A toothed rack draws a sliding outlet door along the outside of a feed mixer. The part wanted here joins the rack to the door.

Datum: the door's outer face.
- The door is 6 mm steel plate and must stay smooth on its inner face.
- The rack's near face lies 9 mm from the door. The rack is 15 mm thick and has one 12.2 mm hole.
- The drive pushes and pulls along the door with 2,600 N, and with 4,500 N when it stalls.
- The rack must come off with an ordinary spanner, from outside.
- Feed dust and damp.
- Two per machine, so 50 a year.

The inner face of the door has to stay smooth, so nothing may pass through the plate. The stud is therefore welded on from outside, and S355 welds readily to the door.

It is turned from bar in one piece. A collar, 30 mm across and 9 mm high, sets the rack's distance and gives the weld a broad foot. A 12 mm shank carries the rack and ends 42 mm from the door. Its thread starts 1 mm inside the rack, so a nut clamps the rack before it runs out of thread, and nearly the whole hole bears on plain shank.

Should the nut work loose, a stall bends the shank at the collar with 4,500 N x 7.5 mm. On 12 mm that is about 200 MPa, which S355 bears.

CAD program (CadQuery, mm):

```python
"""Door stud."""

import cadquery as cq

DOOR_T = 6
DOOR_N = 3
RACK = (50, 15)
RACK_N = 18

STUD_COLLAR = RACK_N - DOOR_N - DOOR_T
STUD_THREAD = (12, STUD_COLLAR + RACK[1] + 18)

d, end = STUD_THREAD
result = (
    cq.Workplane("XY")
    .circle(15)
    .extrude(STUD_COLLAR)
    .faces(">Z")
    .edges()
    .chamfer(0.5)
    .faces(">Z")
    .workplane()
    .circle(d / 2)
    .extrude(end - STUD_COLLAR)
    .faces(">Z")
    .edges()
    .chamfer(1.2)
)
```
